- Front end of a small servo motor: mounts it, holds the shaft's fixed bearing and seal, and closes the housing. 20,000 a year.
- Datum: mounting face; "behind" is into the motor.
- Machine side: 60 mm square, pilot 50 h7 and 3 high, four 5.5 holes on a 70 circle at 45°.
- Bearing 35 x 11, its front 3.5 behind; it must be held both ways.
- Shaft seal 25 x 5; its track on the shaft reaches from 3 in front to 2.4 behind. A retaining ring on the shaft sweeps 21.1 mm just before the bearing.
- Housing: end face 10 behind, bore 53 H7, M3 threads 27 mm left of the axis and 16.5 below it, seen from the machine, repeated each quarter turn. Screw heads with washers are 4 high and must not touch the machine.
- The wound stator starts 18.4 behind.
- Loads: 230 N across the bearing, 140 N along it, 3.81 N m. Coolant mist outside.

At this volume a die pays, so I cast it in A380 with 0.5 mm left on the machined faces, and turn both sides. Bearing seat and housing spigot are cut in one chucking, which keeps the shaft central in the housing.

The bearing sits between a shoulder around a 23 mm hole and a 37 mm circlip groove, so it is held both ways. The hole clears the retaining ring by 0.9 mm a side. The hub ends at 17.3 mm, 1.1 short of the wound stator.

A ring-shaped pocket parts hub from spigot, so neither is a thick lump. The spigot is 52.97 mm across, and its groove leaves 0.78 mm for a 1 mm O-ring, a squeeze of 22 %. The pilot is relieved next to the face, so a sharp corner on the machine cannot hold it off.

Screw heads sit in notches 5 mm deep, 1 mm below the mounting face.

CAD program (CadQuery, mm):

```python
"""Front flange."""

from math import cos, radians, sin
import cadquery as cq

frame = 60
half = frame / 2
ledge = 19.5  # half the width of a flat side; the corners are relieved for the mounting bolts
outline_r = 2.5
cast_relief = (22.2, 2)
screw_at = (27, 16.5)
clear_m3 = 3.4
notch_w, notch_depth = 7, 5
stock = 0.5  # on cast faces that are machined
lead_in = 0.4
blend_r = 0.8
flange_t, flange_r, neck_end = 7, 5, 10
flange_parting = flange_t - 1
bolt_circle, bolt_hole = 70, 5.5
pilot_d, pilot_h = 50, 3
recess_d, boss_d = 40, 30.5
seal_d = 25
seal_floor = 2.2
front_bearing = (15, 35, 11)  # 6202, the fixed bearing
front_seat_floor, front_hub_end, front_hub_d, flange_hole = 3.5, 17.3, 40.6, 23
bore_clip_groove = (37, 1.6)
front_bearing_end = front_seat_floor + front_bearing[2]
front_register = 53
spigot_play, spigot_wall = 0.03, 2.4
groove_w = 1.5
groove_depth = 0.78
groove_land = 1.8


def turned(point, angle):
    x, y = point
    return x * cos(radians(angle)) - y * sin(radians(angle)), x * sin(radians(angle)) + y * cos(radians(angle))


quarters = (0, 90, 180, 270)
shield_screws = [turned((screw_at[0], -screw_at[1]), a) for a in quarters]
bolt_holes = [turned((bolt_circle / 2, 0), a + 45) for a in quarters]


def body_outline(relief=cast_relief):
    """Outline of the neck behind the plate: a square with relieved corners, like the housing's."""
    knee, relief_r = relief
    points = [turned(p, a) for a in quarters for p in ((half, ledge), (knee, ledge), (ledge, knee), (ledge, half))]
    inner = cq.selectors.BoxSelector((-knee - 1, -knee - 1, -1), (knee + 1, knee + 1, 1))
    return (
        cq.Sketch()
        .face(cq.Wire.makePolygon([cq.Vector(x, y, 0) for x, y in points], close=True))
        .vertices(inner)
        .fillet(relief_r)
        .reset()
        .vertices(-inner)
        .fillet(outline_r)
        .reset()
    )


def revolved(points):
    """A closed section of (radius, z) points, revolved about Z."""
    return cq.Workplane("XZ").polyline(points).close().revolve(360, (0, 0, 0), (0, 1, 0))


def drafted(sketch, top, angle):
    """A sketch at z = 0 drawn up to the top, narrowing by the draft angle; only the part above the parting plane."""
    above = cq.Workplane("XY", origin=(0, 0, flange_parting)).rect(2 * frame, 2 * frame).extrude(frame)
    return cq.Workplane("XY").placeSketch(sketch).extrude(top, taper=angle).intersect(above)


def spigot(register, foot, tip):
    """Outline of a spigot with its O-ring groove and lead-in, from foot to tip."""
    r, way = (register - spigot_play) / 2, 1 if tip > foot else -1
    near, far = foot + way * groove_land, foot + way * (groove_land + groove_w)
    root = register / 2 - groove_depth
    return [(r, foot), (r, near), (root, near), (root, far), (r, far), (r, tip - way * 0.8), (r - lead_in, tip)]


flange_pockets = [turned((screw_at[0] - 0.6, screw_at[1] - 0.8), a) for a in quarters]  # core the thick lobes out

flange_pilot = [(pilot_d / 2 - 0.3, -pilot_h), (pilot_d / 2 - 0.01, -pilot_h + 0.3), (pilot_d / 2 - 0.01, -1.2), (pilot_d / 2 - 0.2, -0.6), (pilot_d / 2 - 0.2, 0)]
flange_spigot = spigot(front_register, neck_end, front_hub_end)
flange_seal_bore = [(seal_d / 2 + 0.3, -pilot_h), (seal_d / 2, -pilot_h + 0.5), (seal_d / 2, seal_floor), (flange_hole / 2, seal_floor)]
front_seat = front_bearing[1] / 2 + 0.01
flange_seat = [(front_seat + 0.3, front_hub_end), (front_seat, front_hub_end - 0.3), (front_seat, front_seat_floor), (flange_hole / 2, front_seat_floor)]

# plate and neck, drafted both ways from the parting plane
plate = cq.Sketch().rect(frame, frame).vertices().fillet(flange_r).reset()
flange = (
    cq.Workplane("XY", origin=(0, 0, flange_parting))
    .placeSketch(plate)
    .extrude(-flange_parting, taper=1)
    .union(drafted(plate, flange_t, 1.5))
    .faces(">Z")
    .edges()
    .fillet(blend_r)
    .union(drafted(body_outline(), neck_end, 1.5))
)

# room for four screw heads, open to the flat sides
notch = (
    cq.Workplane("XY", origin=(0, 0, notch_depth))
    .center(screw_at[0] + 4, -screw_at[1])
    .slot2D(8 + notch_w, notch_w)
    .extrude(-notch_depth - 1, taper=-2)
)
for a in quarters:
    flange = flange.cut(notch.rotate((0, 0, 0), (0, 0, 1), a))
flange = (
    flange.edges()
    .filter(
        lambda e: abs(e.BoundingBox().zlen - notch_depth) < 0.1
        and max(abs(e.Center().x), abs(e.Center().y)) > half - 1
    )
    .fillet(blend_r)
)

pocket = cq.Solid.makeCone(1.5, 1.95, 7.5)
flange = flange.cut(
    cq.Workplane("XY", origin=(0, 0, neck_end + stock - 7.5))
    .pushPoints(flange_pockets)
    .eachpoint(lambda loc: pocket.moved(loc), True)
)

# pilot and spigot
flange = flange.union(revolved([(0, -pilot_h), *flange_pilot, *flange_spigot, (0, front_hub_end)]))

# recess around the seal boss
recess = (
    revolved([(boss_d / 2, -pilot_h), (boss_d / 2 + 0.4, 0), (recess_d / 2 - 0.4, 0), (recess_d / 2, -pilot_h)])
    .faces(">Z")
    .edges()
    .fillet(0.8)
)
flange = (
    flange.cut(recess)
    .faces("<Z")
    .edges("%CIRCLE")
    .filter(lambda e: e.radius() < recess_d / 2 + 1)
    .fillet(blend_r)
)

# gap between the bearing hub and the spigot
back = front_hub_end + stock
hub, rim = front_hub_d / 2, front_register / 2
gap = (
    revolved([(hub, back), (hub + 0.55, 4), (rim - spigot_wall - 0.55, 4), (rim - spigot_wall, back)])
    .faces("<Z")
    .edges()
    .fillet(1)
)
flange = flange.cut(gap)

# seal bore, bearing seat and clip groove
flange = flange.cut(revolved([(0, -pilot_h), *flange_seal_bore, *flange_seat[::-1], (0, front_hub_end)]))
flange = flange.cut(
    cq.Workplane("XY", origin=(0, 0, front_bearing_end)).circle(bore_clip_groove[0] / 2).extrude(bore_clip_groove[1])
)

neck_face = cq.Workplane("XY", origin=(0, 0, neck_end))
flange = flange.copyWorkplane(neck_face).pushPoints(bolt_holes).hole(bolt_hole)
flange = flange.copyWorkplane(neck_face).pushPoints(shield_screws).hole(clear_m3)

result = flange
```
